Three low-voltage coils of a transformer are joined in star by one conductor, which also feeds the neutral bushing. Datum is the upper bolt hole of the middle coil's start bar, on that bar's rear face.

- Start bars stand at 0 and ±265 mm, each 30 mm wide, with 11 mm holes for M10 at 0 and -30 mm height. The conductor lies against their rear faces.
- Behind them an earthed steel channel opens forward. Its flange edges are 13 mm back, at -50 and 20 mm height; the nuts go in between.
- The neutral stem's axis is 252 mm to the right and 21 mm forward. Under it a flexible bow, 40 mm wide with one M12 bolt, needs a level seat at 53.7 mm height. The bow takes up all movement of the cover.

Each phase brings 361 A, and 9 kA for 2 s in a fault. In oil up to 100 °C; 600 a year.

Three start bars in a row and one seat above them can be served by a single flat blank with one bend, so there are no joints beyond the bolted ones. I cut it from 5 mm copper ETP and tin it for the bolted contacts.

The main run is 560 × 30 mm. Its 150 mm² carries 361/150 = 2.4 A/mm², and 60 A/mm² during the fault. At 5 mm thick it leaves 8 mm to the channel's flanges.

At each start bar a tongue 30 mm wide reaches down to -45 mm, so that both bolts clamp a full lap.

The neutral stem is only 13 mm off the right-hand start bar. A leg 40 mm wide therefore rises straight from the run there, past the upper flange, and bends forward into a tab with its top at 53.7 mm. The tab's 13.5 mm hole lies under the stem, with 20 mm of copper in front of its centre, and the tab is as wide as the bow.

CAD program (OpenSCAD, mm):

```openscad
// Star bar. Joins the three start bars; its leg rises to a tab under the neutral stem.
// The origin is on this bar's rear face, 5 mm behind the brief's datum; -y is forward and z is up.

$fn = 96;
eps = 0.01;

FIN_H = 520;
FIN_Z = 182;
BAND_Z = FIN_Z + FIN_H;
BAND_H = 63;
RIM_Z = BAND_Z + BAND_H;
RIM_T = 6;
STOP_BAR = 6;
COVER_T = 6;
COVER_Z = RIM_Z + RIM_T + STOP_BAR + COVER_T;
PHASE_PITCH = 265;
PHASE_X = [PHASE_PITCH, 0, -PHASE_PITCH];  // A, B, C
LV_PITCH = 126;
LV_Y = -189;
NEUTRAL_X = 2 * LV_PITCH;
LV_PAD_T = 2;
LV_RING_H = 28;
LV_TAIL = COVER_T + LV_PAD_T + LV_RING_H;
BAR_W = 30;  // bar end 30
BAR_T = 5;
BAR_HOLE = 11;
LAP_HOLES = [0, -30];
LINK_TAB = 40;  // bar end 40
TAB_HOLE = 13.5;
STAR_Y = -163;
STAR_Z = 610;
FLEX_SPAN = 70;
NUT_12 = 10.8;
WASHER_12 = 2.5;
STAR_TOP = -LV_TAIL - WASHER_12 - NUT_12;

half = BAR_W / 2;
tab = LINK_TAB / 2;
t = BAR_T;
top = COVER_Z + STAR_TOP - FLEX_SPAN - STAR_Z;
reach = LV_Y - STAR_Y;
end = PHASE_PITCH + half;
knee = top - 3 * t;

function xy(p) = [p[0], p[1]];
function unit(v) = v / norm(v);

// Arc of radius r in the square corner p, from the side of a to the side of b.
function corner_arc(a, p, b, r) =
    let (u = unit(a - p), v = unit(b - p), centre = p + r * (u + v), steps = $fn / 4)
    [for (i = [0 : steps]) centre - r * (v * cos(90 * i / steps) + u * sin(90 * i / steps))];

// A closed profile through corners [u, v]; a third number is that corner's radius.
module outline(corners) {
    n = len(corners);
    polygon([
        for (i = [0 : n - 1])
            each len(corners[i]) == 3
                ? corner_arc(xy(corners[(i + n - 1) % n]), xy(corners[i]),
                             xy(corners[(i + 1) % n]), corners[i][2])
                : [corners[i]]
    ]);
}

module bar_profile() {
    difference() {
        union() {
            outline([
                [-end, -half], [end, -half], [end, half, 3],
                [NEUTRAL_X + tab, half, 3], [NEUTRAL_X + tab, knee],
                [NEUTRAL_X - tab, knee], [NEUTRAL_X - tab, half, 5],
                [-end, half, 3]
            ]);
            for (x = PHASE_X)
                outline([
                    [x - half, 0], [x - half, LAP_HOLES[1] - half, 3],
                    [x + half, LAP_HOLES[1] - half, 3], [x + half, 0]
                ]);
        }
        for (x = PHASE_X, z = LAP_HOLES)
            translate([x, z]) circle(d = BAR_HOLE);
    }
}

module bent_tab() {
    translate([NEUTRAL_X, 0, 0])
        rotate([90, 0, 90])
            linear_extrude(height = 2 * tab, center = true)
                outline([
                    [0, knee - eps], [0, top, 2 * t], [reach - tab, top],
                    [reach - tab, top - t], [-t, top - t, t], [-t, knee - eps]
                ]);
}

difference() {
    union() {
        rotate([90, 0, 0]) linear_extrude(height = t) bar_profile();
        bent_tab();
    }
    translate([NEUTRAL_X, reach, top - t - eps])
        cylinder(d = TAB_HOLE, h = t + 2 * eps);
}
```
